Top half of the cage round a 32 g indoor toy quadcopter. Datum: cage centre at the joint, z up, nose +y, all in mm. The lower half is 80 square with R9.5 corners. Its 1.4 screws rise 3.8 at (±35.5, ±35.5) and (±7.2, ±37.3). Pegs 2 high: 1.2 thick at (-37.3, 0), 1.8 at (37.3, 0). Eight tongues, 1.5 high, reach out to 38.9, centred 20.75 from each side's middle. Propellers of 31 turn at (±21.5, ±21.5), below z 3.5, and need air. Between them lies a circuit board, top at z -0.2, arms 6 wide to y ±38.3 and x ±18.3, its tail to x -4.6; aerial to z 5.8. A lamp on it at (0, 37.2) must shine out at the nose, where the lower half's edge has a notch 3 wide and 1 deep. Hold it down at y -26.5, at y 32 against 20 N, and on the diagonals 3.9 to 6.1 out, where the battery strikes in 1 m falls. No 12 rod may enter. No mould slides. 200,000 a year.

The shell must pass air, stop a 12 mm rod and take falls at little weight, so I mould it in PP, which is light and tough. The roof is a lattice of round 0.9 mm bars at 10.6 mm pitch, which leaves gaps of 9.7 mm. The bars part on their centre line. The side windows run down to the joint, so they need no slides, and the 1 mm walls taper toward it.

A closed body with hollow flanks stays clear of the propellers and covers the board, but for a strip under 1 mm wide at the left of the tail. Two cross ribs reach down to the board, at the tail and at y = 32. There the foot is about 0.75 mm thick and bears across the board's 6 mm, so 20 N gives 4.5 MPa. Four diagonal ribs touch the board only where the battery strikes.

The eight screw bosses are 3.5 mm across with 1.1 mm pilot holes. The two peg holes differ, so the shell cannot go on backwards. The tongues stand just inside the walls and keep them from being pushed in.

The model, in CadQuery:

```python
"""Upper shell. Levels here are 21 above the brief's: the joint is at z = 21."""

import math
import cadquery as cq

TOP = 29  # upper face of the cage
SEAM = 21  # where the two shells meet
PART = 0.6  # each shell is widest this far from its face, and tapers from there to the seam
UPPER_PART = TOP - PART
DRAFT, RIB_DRAFT = 1, 0.6  # the cage's walls and posts, the diagonal ribs and the cored holes take the smaller
WALL = 1  # at the root
PLATE = 0.9  # roofs and floors
ROOT_R = 0.3  # inside corners
PLAY = 0.2  # between mouldings that locate each other
SIZE = 80
CORNER = 9.5
RIM_T = 1.5
UPPER_RIM = 2
RIM_EDGE = 0.5
POST_FROM, POST_TO, CORNER_POST = 16.5, 25, 33.5  # along a side, from its middle
END_POST, SIDE_POST = 9, 7.5  # half widths of the middle posts
WINDOW_R, WINDOW_LEAN = 1, 2
BEAD_D, BEAD_AT, BEAD_OUT = 1.6, 18, 38.6  # stiffens each upper post
NODE = 15  # from one crossing of the lattice to the next, along a side
BAR_D = 0.9
BAR_END = SIZE / 2 - 1  # bars end inside the rim
BOSS_OUT, BOSS_CORNER, BOSS_END = 37.3, 35.5, 7.2
UPPER_BOSS_D = 3.5
BOSS_WEB = 2.1
PILOT_D = 1.1
PILOT_DEPTH = 5.5
PEG_DS = (1.2, 1.8)
LEAD_IN = 0.3
DIMPLES, DIMPLE_D, DIMPLE_H = [(BOSS_END, -BOSS_OUT), (BOSS_OUT, 0)], 1.3, 0.15  # in the tops of two bosses
QUADRANTS = [(-1, 1), (1, 1), (1, -1), (-1, -1)]  # front left, front right, rear right, rear left
SCREW_BOSSES = [(x * across, y * along) for across, along in ((BOSS_CORNER, BOSS_CORNER), (BOSS_END, BOSS_OUT)) for x, y in QUADRANTS]  # corners and spine's ends
PEG_BOSSES = [(-BOSS_OUT, 0), (BOSS_OUT, 0)]
FLANK = 21  # x and y of the hollow flanks' centres, and x of the wing tips' centres
UPPER_HALF, LOWER_HALF = 3.9, 4.3  # half widths of spine and wings
BODY_EDGE = 0.3
UPPER_WALL = 1.1  # at the root
SPINE_END, ROOM_END = SIZE / 2 - 0.5, SIZE / 2 - 1.2
LAMP_HALF, LAMP_FROM, LAMP_STEP = 5.5, 33, 0.4  # lamp box at the nose
LAMP_WINDOW_W, LAMP_WINDOW_H = 3, 2
TAIL_RIB_Y = -26.5  # the board's tail lies between a rib of each shell
BACKING_FROM, BACKING_TO, BACKING_CLEAR = 3.9, 6.1, 2.2  # along each diagonal, a rib's foot on the board; the rest of the rib passes this high over it
WAIST = FLANK * math.sqrt(2) - (FLANK - LOWER_HALF)  # the lower body's outside, along a diagonal
BOARD_Z, BOARD_T = 20, 0.8
USB_Y = 32  # the charging socket under the board, whose plug is pushed in from below


def cage_plan(inset=0):
    side = SIZE / 2 - inset
    flat = SIZE / 2 - CORNER  # half length of a side's straight part
    mid = flat + (CORNER - inset) / math.sqrt(2)  # x and y of a corner's middle
    return (
        cq.Workplane()
        .moveTo(-flat, -side)
        .lineTo(flat, -side)
        .threePointArc((mid, -mid), (side, -flat))
        .lineTo(side, flat)
        .threePointArc((mid, mid), (flat, side))
        .lineTo(-flat, side)
        .threePointArc((-mid, mid), (-side, flat))
        .lineTo(-side, -flat)
        .threePointArc((-mid, -mid), (-flat, -side))
        .close()
    )


def body_plan(half, end):
    """The four-pointed body: a spine, two round wing tips and four hollow flanks."""
    waist = FLANK - (FLANK - half) / math.sqrt(2)  # x and y of a flank's middle
    plan = cq.Workplane().moveTo(-half, -end)
    for way in (1, -1):
        plan = (
            plan.lineTo(way * half, -way * end)
            .lineTo(way * half, -way * FLANK)
            .threePointArc((way * waist, -way * waist), (way * FLANK, -way * half))
            .threePointArc((way * (FLANK + half), 0), (way * FLANK, way * half))
            .threePointArc((way * waist, way * waist), (way * half, way * FLANK))
            .lineTo(way * half, way * end)
        )
    return plan.close()


def box_plan(x0, x1, y0, y1, inset=0):
    return cq.Workplane().moveTo((x0 + x1) / 2, (y0 + y1) / 2).rect(x1 - x0 - 2 * inset, y1 - y0 - 2 * inset)


def round_plan(d, places):
    return cq.Workplane().pushPoints(places).circle(d / 2)


def boss_plan(inset=0):
    """Round bosses, each with a web that points outward."""
    r, web = UPPER_BOSS_D / 2 - inset, BOSS_WEB - inset
    boss = (
        cq.Workplane()
        .moveTo(0, -r)
        .lineTo(web, -r)
        .lineTo(web, r)
        .lineTo(0, r)
        .threePointArc((-r, 0), (0, -r))
        .close()
        .val()
    )
    return cq.Workplane().newObject(
        [
            boss.moved(cq.Location((x, y, 0), (0, 0, 1), 45 * round(math.degrees(math.atan2(y, x)) / 45)))
            for x, y in SCREW_BOSSES + PEG_BOSSES
        ]
    )


def backing_plan(end, inset=0):
    return (
        cq.Workplane()
        .polarArray(BACKING_FROM + inset, 45, 360, 4)
        .rect(end - BACKING_FROM - 2 * inset, PLATE - 2 * inset, centered=(False, True))
    )


def prism(plan, z0, z1, taper=0):
    """Raises the plan, a function of its inset, from level z0 to z1; a positive taper narrows it on the way."""
    starts = [wire.translate(cq.Vector(0, 0, z0)) for wire in plan(0).vals()]
    if taper:
        inset = abs(z1 - z0) * math.tan(math.radians(taper))
        ends = [wire.translate(cq.Vector(0, 0, z1)) for wire in plan(inset).vals()]
        solids = [cq.Solid.makeLoft([start, end], True) for start, end in zip(starts, ends)]
    else:
        solids = [cq.Solid.extrudeLinear(start, [], cq.Vector(0, 0, z1 - z0)) for start in starts]
    return cq.Workplane(obj=cq.Compound.makeCompound(solids))


def drafted(plan, face, edge=0, draft=DRAFT):
    """A block of the shell: straight from its face to the parting, then drafted to the seam."""
    block = prism(plan, UPPER_PART, face)
    if edge:
        block = block.faces(">Z").edges().fillet(edge)
    return block.union(prism(plan, UPPER_PART, SEAM, draft))


def room(plan, root, draft=DRAFT):
    """A room that opens from its root toward the seam."""
    return prism(plan, root, SEAM, -draft).faces(">Z").edges().fillet(ROOT_R)


def bar(start, end, z):
    a, b = cq.Vector(*start, z), cq.Vector(*end, z)
    return cq.Solid.makeCylinder(BAR_D / 2, (b - a).Length, a, b - a)


def make_cage():
    """The rim of the shell with its posts and windows."""
    sill = TOP - RIM_T
    lean = (sill - SEAM) * math.tan(math.radians(WINDOW_LEAN))
    cage = (
        drafted(cage_plan, TOP, RIM_EDGE, RIB_DRAFT)
        .cut(room(lambda inset: cage_plan(WALL + inset), sill, RIB_DRAFT))
        .cut(prism(lambda inset: cage_plan(UPPER_RIM + inset), sill, TOP))
    )
    for plane, through, middle in (("XZ", "|Y", END_POST), ("YZ", "|X", SIDE_POST)):
        for a, b in ((middle, POST_FROM), (POST_TO, CORNER_POST)):
            window = (
                cq.Workplane(plane)
                .workplane(offset=-SIZE)
                .polyline([(a, SEAM), (b, SEAM), (b - lean, sill), (a + lean, sill)])
                .close()
                .extrude(2 * SIZE)
                .faces(">Z")
                .edges(through)
                .fillet(WINDOW_R)
            )
            cage = cage.cut(window).cut(window.rotate((0, 0, 0), (0, 0, 1), 180))
    return cage


def pilots(places, d=PILOT_D):
    """Cored holes with a lead-in, from the seam upward."""
    narrowing = PILOT_DEPTH * math.tan(math.radians(RIB_DRAFT))
    hole = cq.Solid.makeCone(d / 2, d / 2 - narrowing, PILOT_DEPTH).fuse(
        cq.Solid.makeCone(d / 2 + LEAD_IN / 2, d / 2 - LEAD_IN / 2, 2 * LEAD_IN)
    )
    return cq.Workplane().newObject([hole.moved(cq.Location((x, y, SEAM))) for x, y in places])


def make_upper_shell():
    shell = make_cage()

    # lattice
    ends = [((-BOSS_CORNER, BOSS_CORNER), (BOSS_CORNER, -BOSS_CORNER)), ((-BOSS_CORNER, -BOSS_CORNER), (BOSS_CORNER, BOSS_CORNER))]
    ends += [((x * BAR_END, y * (k * NODE - BAR_END)), (x * (k * NODE - BAR_END), y * BAR_END)) for k in range(1, 5) for x, y in QUADRANTS]
    shell = shell.union(cq.Workplane().newObject([bar(start, end, UPPER_PART) for start, end in ends]))

    # body and lamp box
    body = drafted(lambda inset: body_plan(UPPER_HALF - inset, SPINE_END - inset), TOP, BODY_EDGE)
    lamp_box = drafted(lambda inset: box_plan(-LAMP_HALF, LAMP_HALF, LAMP_FROM, SPINE_END, inset), TOP - LAMP_STEP)
    body_room = room(lambda inset: body_plan(UPPER_HALF - UPPER_WALL - inset, ROOM_END - inset), TOP - PLATE)
    lamp_room = room(
        lambda inset: box_plan(WALL - LAMP_HALF, LAMP_HALF - WALL, LAMP_FROM + WALL, ROOM_END - 0.1, inset),
        TOP - LAMP_STEP - PLATE,
    )
    lamp_window = cq.Workplane(origin=(0, SIZE / 2, SEAM)).box(LAMP_WINDOW_W, 4 * WALL, LAMP_WINDOW_H)
    shell = shell.union(body).union(lamp_box).cut(body_room).cut(lamp_room).cut(lamp_window)

    # ribs keep the board down at its tail and over the charging socket
    for y in (TAIL_RIB_Y, USB_Y):
        rib = prism(
            lambda inset: box_plan(WALL / 2 - UPPER_HALF, UPPER_HALF - WALL / 2, y - WALL / 2, y + WALL / 2, inset),
            TOP - PLATE,
            BOARD_Z + BOARD_T,
            DRAFT,
        )
        shell = shell.union(rib)

    # four ribs from the flanks back its middle, where the cell meets it in a fall onto the lattice
    for end, clear in ((WAIST - WALL, BACKING_CLEAR), (BACKING_TO, 0)):
        backing = prism(lambda inset: backing_plan(end, inset), TOP - PLATE, BOARD_Z + BOARD_T + clear, RIB_DRAFT)
        shell = shell.union(backing)

    # bosses, each joined to the post behind it
    shell = shell.union(drafted(boss_plan, TOP)).cut(pilots(SCREW_BOSSES))
    for place, d in zip(PEG_BOSSES, PEG_DS):
        shell = shell.cut(pilots([place], d + PLAY))
    shell = shell.cut(prism(lambda inset: round_plan(DIMPLE_D - 2 * inset, DIMPLES), TOP - DIMPLE_H, TOP))

    beads = [(x * across, y * along) for across, along in ((BEAD_AT, BEAD_OUT), (BEAD_OUT, BEAD_AT)) for x, y in QUADRANTS]
    return shell.union(drafted(lambda inset: round_plan(BEAD_D - 2 * inset, beads), TOP))


result = make_upper_shell()
```
